- This part guides the plunger rod of a French press through the lid, and is the stop on which the knob lands.
- Datum: the lid's top face, on the axis. It is flat out to 14 mm diameter.
- Lid hole: 8.25 mm at its lower end, 8.6 mm at the top, 11 mm long. The part must stay in it for good, and be fitted from above without tools.
- Rod: 4.5 mm, sliding 133 mm and turning freely. Its upper end, threaded M5, must pass through at assembly.
- Knob: a flat end 11.5 mm across, stopping 3.5 mm above the datum with 40 N, 60 N at worst.
- A nut on the rod rises to 21.8 mm below the datum.
- Steam, coffee oils, hand washing.
- 100,000 a year.

PP slides on steel without grease and springs well enough to snap in, so the guide is a single injection moulding, polished.

The bore is 5.1 mm at the top, to pass the M5 thread. Mould draft opens it to 5.45 mm at the foot. On the 4.5 mm rod that is 0.6 to 0.95 mm of play, spread over 17 mm of length.

Two crossed slits part the shank into four fingers. Their barbs measure 9 mm across and catch 0.375 mm a side under the lid's boss, with 0.25 mm of end play. Going in, each finger bends by that 0.375 mm over 9.5 mm, about 1% strain. A cone below the barbs leads them into the hole.

The 14 mm dome sits on the lid's flat. Its 9 mm top face takes the knob: 60 N on 43 mm² is 1.4 MPa.

The part in CadQuery (millimetres):

```python
"""Guide."""

import cadquery as cq
from math import radians, tan

edge_round = 0.5
boss_h = 11
dome_d, dome_top_d, dome_h, dome_r = 14, 9, 3.5, 4.5
guide_bore, guide_mouth = 5.1, 5.45  # passes the rod's thread
shank_d, shank_play = 8, 0.25
barb, barb_h, barb_land = 0.5, 2.5, 0.5
slit_w, slit_root = 1.6, -2
guide_end = -boss_h - shank_play - barb_h


def slope(angle):
    return tan(radians(angle))


def make_slits():
    """Two crossed slits part the guide's shank into four fingers, which spring in to pass the lid's hole."""
    root = slit_w / 2 - (slit_root - guide_end) * slope(1)
    slit = (
        cq.Workplane("XZ", origin=(0, dome_d / 2, 0))
        .polyline([(-slit_w / 2, guide_end), (slit_w / 2, guide_end), (root, slit_root), (-root, slit_root)])
        .close()
        .extrude(dome_d)
        .edges("|Y and >Z")
        .fillet(edge_round)
    )
    return slit.union(slit.rotate((0, 0, 0), (0, 0, 1), 90))


shank_r, catch_z = shank_d / 2, guide_end + barb_h
top, foot = (dome_top_d / 2, dome_h), (dome_d / 2, 0)
guide = (
    cq.Workplane("XZ")
    .moveTo(*top)
    .radiusArc(foot, dome_r)
    .lineTo(shank_r, 0)
    .lineTo(shank_r, catch_z)
    .lineTo(shank_r + barb, catch_z)
    .lineTo(shank_r + barb, catch_z - barb_land)
    .lineTo(shank_r - barb, guide_end)
    .lineTo(guide_mouth / 2, guide_end)
    .lineTo(guide_bore / 2, dome_h)
    .close()
    .revolve(360, (0, 0, 0), (0, 1, 0))
    .cut(make_slits())
)

result = guide
```
